- Fixed body of a flush boat-hatch latch. It fills a 45 mm panel hole, gives two fingers room under a lifting handle and guides the catch.
- Datum: hole centre, at the underside that seats on the gasket; y towards the frame, z outwards.
- Handle: rests at z 1.5; tongue 13.6 mm wide; 3 mm pin, pressed in, at y 15.5, z −2.2. Fully lifted, it lands on a face at y 11.5, z −7 to −10, with 700 N.
- Catch: 13.7 mm wide, top at z −12.05; side grooves 2.25 mm high at z −17, floors 10.1 mm apart. Its rear runs back to y −19.4. It passes on 250 N inwards, acting at y 31.
- Catch spring: 5 mm bore, axis z −17.5, seat y −19.4.
- Two #6-32 screws from behind at x ±13, y 9; nothing there below z −12.
- Face within 65 mm square. Salt spray. 20,000 a year.

Salt rules out plated zinc, so this is 316. Face, finger bowl and guide are one investment casting, which saves the joints between them. The gate is ground off, the pin hole reamed, the lugs drilled and tapped, and the face polished.

The cup is 44.2 mm across, 0.8 mm under the hole, with 1.8 mm walls and a bowl 10 mm deep. Below the bowl a 14.2 mm channel opens towards the frame. Its two rails, 2 mm high and 1.8 mm proud, leave the catch 0.25 mm of play. They run to y 20, so the pull at y 31 overhangs them by only 11 mm. A tapered peg 6 mm long centres the spring.

The guide walls thicken to 2.9 mm at the pin, and the lugs give 5 mm of thread. The handle's 700 N lands on the bowl's front wall, which is tied into both guide walls.

The model, in CadQuery:

```python
"""Body."""

from math import radians, tan
import cadquery as cq

FACE, FACE_T = 57, 5
CLIP, CLIP_R = 6, 6
BEVEL, BEVEL_R, EDGE_R = 3, 2.5, 0.3
GAP_APEX = 11.3
CHEVRON = 10
GAP_SLANT = 30
ROOT_R = 1
NOTCH_W, NOTCH_END, NOTCH_R = 14.6, 21.8, 16
WALL, CAST_R = 1.8, 0.5
FLANGE_D, FLANGE_T = 53, 1.5
FLANGE_AF = 52  # flats at the rear and sides, where the handle's skirt closes over the flange
CUP_D = 44.2  # enters a panel hole of 45 mm or 1-3/4 in
BOWL_DEPTH, BOWL_R = 10, 8
BOWL_FRONT = 4.5
STOP_Y, STOP_CHAMFER = 11.5, 1.5  # the face that stops the handle
CHANNEL_W, HOUSING_DEPTH = 14.2, 24
HOUSING_W = CHANNEL_W + 2 * WALL
ROOF_Z, REAR_Y = -BOWL_DEPTH - WALL, -19.4  # guide channel
RAIL_W, RAIL_H, RAIL_Z, RAIL_END = 1.8, 2, -17, 20  # greased
PEG_D, PEG_TIP, PEG_L = 4.2, 3.2, 6  # seat of the bolt spring
RELIEF_D, RELIEF_H = 45.2, 3.5  # room under the strip for the tongue's swing
PAD_W, PAD_H, PIN_HOLE = 20, 7, 2.98  # thicker walls, reamed for the handle pin, ISO 2338 m6
CLAMP_X, CLAMP_Y, BOSS_D, BOSS_T = 13, 9, 7, 5  # lugs, tapped through; the screws' ends stand free above them
BOSS_Z, GUSSET = -PAD_H - BOSS_T, 2
CLAMP_D = 3.5
CLAMPS = [(-CLAMP_X, CLAMP_Y), (CLAMP_X, CLAMP_Y)]
PIVOT_Y = 15.5
PIVOT_Z = -2.2
SPRING_Z = -17.5


def near(part, *points):
    """The edge next to each point."""
    edges = part.edges().vals()
    vertices = [cq.Vertex.makeVertex(*point) for point in points]
    return [min(edges, key=lambda edge: edge.distance(vertex)) for vertex in vertices]


def both_sides(part, *points):
    """The same, with their mirror images."""
    return near(part, *points, *[(-x, y, z) for x, y, z in points if x])


def level(z):
    """Picks the edges that lie flat at one height."""
    return lambda edge: all(abs(edge.positionAt(t).z - z) < 1e-4 for t in (0, 0.5, 1))


def face_blank():
    """The whole face, with clipped corners and a blended bevel."""
    top, bottom = level(FACE_T), level(FACE_T - BEVEL)
    return (
        cq.Workplane()
        .rect(FACE, FACE)
        .extrude(FACE_T)
        .edges("|Z")
        .chamfer(CLIP)
        .edges("|Z")
        .fillet(CLIP_R)
        .faces(">Z")
        .edges()
        .chamfer(BEVEL)
        .edges()
        .filter(lambda e: top(e) or bottom(e))
        .fillet(BEVEL_R)
    )


def handle_side(apex, width, end, angle):
    """All on the handle's side of the gap, with a tongue of this width up to end."""
    fall = tan(radians(CHEVRON))
    right = [(FACE, -FACE), (FACE, apex - FACE * fall), (width / 2, apex - width / 2 * fall), (width / 2, end)]
    left = [(-x, y) for x, y in reversed(right)]
    outline = cq.Wire.makePolygon([(x, y, FACE_T) for x, y in right + left], close=True)
    side = cq.Face.makeFromWires(outline)
    roots = [v for v in side.Vertices() if abs(v.X) < FACE / 2 and v.Y < apex]
    side = side.fillet2D(ROOT_R, roots)
    slant = cq.Vector(0, -tan(radians(angle)), -1) * FACE_T
    return cq.Workplane(obj=cq.Solid.extrudeLinear(side, slant))


def bowl(wall, top):
    """The finger bowl, grown by wall; it reaches forward between the guide walls."""
    plan = (
        cq.Workplane(origin=(0, BOWL_FRONT + wall - FACE / 2, 0))
        .box(FACE, FACE, 2 * HOUSING_DEPTH)
        .union(
            cq.Workplane(origin=(0, STOP_Y - WALL + wall - STOP_Y / 2, 0))
            .box(CHANNEL_W + 2 * wall, STOP_Y, 2 * HOUSING_DEPTH)
        )
    )
    cup = (
        cq.Workplane(origin=(0, 0, top))
        .circle(CUP_D / 2 - WALL + wall)
        .extrude(-(top + BOWL_DEPTH + wall))
        .faces("<Z")
        .edges()
        .fillet(BOWL_R + wall)
        .intersect(plan)
    )
    if not wall:
        cup = (
            cup.edges()
            .filter(lambda e: e.Center().y > BOWL_FRONT - 1 and e.Center().z < 0)
            .fillet(2 * CAST_R)
        )
    return cup


drilled = True

inner, outer, pad = CHANNEL_W / 2, HOUSING_W / 2, PAD_W / 2
front, boss_y = BOWL_FRONT + WALL, CLAMP_Y + BOSS_D / 2

body = face_blank().cut(handle_side(GAP_APEX, NOTCH_W, PIVOT_Y, GAP_SLANT))

# flange
flange = (
    cq.Sketch()
    .circle(FLANGE_D / 2)
    .rect(FLANGE_AF, FLANGE_AF, mode="i")
    .circle(CUP_D / 2 - WALL, mode="s")
)
body = body.union(cq.Workplane().placeSketch(flange).extrude(FLANGE_T))

# guide housing
housing = cq.Sketch().circle(CUP_D / 2).rect(HOUSING_W, FACE, mode="i")
body = body.union(cq.Workplane().placeSketch(housing).extrude(-HOUSING_DEPTH))
body = body.faces("<Z").edges("%CIRCLE").fillet(WALL / 2)
body = body.union(bowl(WALL, 0))

# pin pads
pads = cq.Sketch().circle(CUP_D / 2).push([(0, BOWL_FRONT + FACE / 2)]).rect(PAD_W, FACE, mode="i")
body = body.union(cq.Workplane().placeSketch(pads).extrude(-PAD_H))

# screw lugs
lugs = (
    cq.Workplane(origin=(0, BOWL_FRONT, BOSS_Z))
    .box(2 * CLAMP_X + BOSS_D, boss_y - BOWL_FRONT, BOSS_T, centered=(True, False, False))
    .edges("|Z")
    .edges(">Y")
    .fillet(BOSS_D / 2)
)
body = body.union(lugs)

# gusset between bowl and strip
gusset = (
    cq.Workplane("YZ")
    .polyline([(front, 0), (front, -GUSSET), (front + GUSSET, 0)])
    .close()
    .extrude(CLAMP_X + BOSS_D, both=True)
)
body = body.union(gusset)

body = body.newObject(
    both_sides(body, (outer, CLAMP_Y, BOSS_Z), (outer, boss_y, BOSS_Z + 2), (outer, PIVOT_Y, -PAD_H))
).fillet(CAST_R)
body = body.newObject(
    both_sides(body, (CLAMP_X, front, -PAD_H), (pad, CLAMP_Y, -PAD_H), (pad, front, -PAD_H / 2),
               (pad, front + GUSSET / 2, -GUSSET / 2), (pad, PIVOT_Y, 0))
).fillet(CAST_R)
body = body.newObject(near(body, (0, -CUP_D / 2, 0))).fillet(CAST_R)
body = body.cut(bowl(0, FLANGE_T if FLANGE_T > FACE_T else FACE_T))

# notch for the tongue
notch = (
    cq.Sketch()
    .push([(0, NOTCH_END - NOTCH_R)])
    .circle(NOTCH_R)
    .reset()
    .push([(0, STOP_Y + FACE / 2)])
    .rect(NOTCH_W, FACE, mode="i")
    .reset()
    .vertices(">Y")
    .fillet(CAST_R)
)
body = body.cut(cq.Workplane().placeSketch(notch).extrude(FACE_T))

# room for ears and tab
relief = cq.Sketch().circle(RELIEF_D / 2).push([(0, STOP_Y + FACE / 2)]).rect(CHANNEL_W, FACE, mode="i")
body = body.cut(
    cq.Workplane(origin=(0, 0, RELIEF_H)).placeSketch(relief).extrude(-RELIEF_H - HOUSING_DEPTH)
)

# channel
channel = (
    cq.Workplane("YZ")
    .polyline([(REAR_Y, -HOUSING_DEPTH), (STOP_Y, -HOUSING_DEPTH), (STOP_Y, ROOF_Z + STOP_CHAMFER),
               (STOP_Y - STOP_CHAMFER, ROOF_Z), (REAR_Y, ROOF_Z)])
    .close()
    .extrude(CHANNEL_W / 2, both=True)
)
body = body.cut(channel)

# rails
rails = (
    cq.Workplane("XZ", origin=(0, REAR_Y, RAIL_Z))
    .rarray(CHANNEL_W - RAIL_W, 1, 2, 1)
    .rect(RAIL_W, RAIL_H)
    .extrude(REAR_Y - RAIL_END)
)
body = body.union(rails)

roots = [(inner, 0, z) for z in (ROOF_Z, RAIL_Z + RAIL_H / 2, RAIL_Z - RAIL_H / 2)]
rear = [
    e for e in body.edges().vals()
    if abs(e.positionAt(0.5).y - REAR_Y) < 0.01 and e.positionAt(0.5).z > 1 - HOUSING_DEPTH
]
body = body.newObject(both_sides(body, *roots) + rear).fillet(CAST_R)
body = body.newObject(near(body, (0, NOTCH_END, FACE_T))).fillet(EDGE_R)

# spring peg
peg = cq.Solid.makeCone(
    PEG_D / 2, PEG_TIP / 2, PEG_L, cq.Vector(0, REAR_Y, SPRING_Z), cq.Vector(0, 1, 0)
)
body = body.union(cq.Workplane(obj=peg))

if drilled:
    body = body.cut(
        cq.Workplane("YZ", origin=(-PAD_W / 2, PIVOT_Y, PIVOT_Z)).circle(PIN_HOLE / 2).extrude(PAD_W)
    )
    body = body.cut(
        cq.Workplane(origin=(0, 0, BOSS_Z)).pushPoints(CLAMPS).circle(CLAMP_D / 2).extrude(BOSS_T)
    )

result = body
```
